A child will pick this toy mouse up by its tail. The mouse weighs 32 g.

Datum: the axis of a round screw tower at the rear of the base, with heights from the base's top face.
- The tower is 5.73 mm across at its foot, tapers 1° a side, has a 0.3 mm fillet at the foot, and is 6.7 mm high. It can be reached from above before the body closes.
- The body's rear wall has its inside face about 3.9 mm behind the axis. The tail leaves through an arched notch, 2.5 mm wide, whose round top is centred 1.4 mm above the base.
- The tip may reach 34 mm behind the axis.
- It must bend freely, droop a little, and have no sharp tip.
- 100,000 a year.

The tower is already there, so the tail can hang on it with no screw or glue. Its root is an oval ring, 2.8 mm high, with a 5.83 mm bore that slips over the foot with 0.1 mm to spare. The bore's lower edge is countersunk to clear the fillet. The ring is 0.9 mm thick at front and back, where the rear wall leaves little room, and 1.6 mm at the sides, which carry the pull. It can't pass the notch, so a tug loads the tower.

From the ring a round tail runs out at 2.3 mm, with 0.1 mm a side in the notch, and thins to 1.0 mm at a rounded tip 33.7 mm behind the tower. It droops 1.5 mm. The mouse's 0.31 N stresses even the tip with only 0.4 MPa.

I mould it in TPU for its bend and toughness. The tool parts along the droop and through the middle of the ring.

The model, in build123d:

```python
"""Tail. Its origin lies 3.7 mm behind the tower's axis and 1.4 mm above the base's top face; x runs toward the tip, z up."""

import math
from build123d import *

DRAFT = 1
LEAN = math.tan(math.radians(DRAFT))
WALL = 1.0
RIB = 0.9
ROOT_R = 0.3
PEG_PLAY = 0.1
TAIL_X = 65
TAIL_D = 2.3
TAIL_ROWS = [(0, 0, TAIL_D), (4, 0, TAIL_D), (8.5, 0.2, 2.2), (13, 0.6, 2.0), (17.5, 1.0, 1.8), (22, 1.3, 1.6), (26, 1.5, 1.3), (30, 1.5, 1.0)]  # length, droop, diameter
TAIL_EYE_W = 9
TAIL_EYE_H = 2.8
DECK = 2.6
RECESS_D = 3.7
TOWERS = [(17.4, -6.8), (17.4, 6.8), (61.3, 0)]  # screws from base to shell
TOWER_SEAT = 7.5
TOWER_CUP = 0.8
SHELL_BOSS_Z, TOWER_D = TOWER_SEAT + WALL, RECESS_D + 2 * RIB
TAIL_BORE = TOWER_D + 2 * (SHELL_BOSS_Z + TOWER_CUP - DECK) * LEAN + PEG_PLAY


def tail_eye(more=0):
    """The outline of the tail's root, about the rear screw tower."""
    with BuildSketch() as outline:
        Ellipse(TAIL_BORE / 2 + RIB + more, TAIL_EYE_W / 2 + more)
    return outline.sketch


tip_d, tower = TAIL_ROWS[-1][2], TOWERS[-1][0] - TAIL_X
with BuildPart() as tail:
    for x, down, d in TAIL_ROWS:
        with BuildSketch(Plane.YZ.offset(x)):
            with Locations((0, -down)):
                Circle(d / 2)
    loft()
    fillet(tail.faces().sort_by(Axis.X)[-1].edges(), tip_d * 0.4)
    extrude(tail.faces().sort_by(Axis.X)[0], RIB)
    extrude(Pos(tower, 0) * tail_eye(), TAIL_EYE_H / 2, both=True)
    with Locations(Location((tower, 0, -TAIL_EYE_H / 2), (180, 0, 0))):
        CounterSinkHole(TAIL_BORE / 2, TAIL_BORE / 2 + ROOT_R)

result = tail.part
```
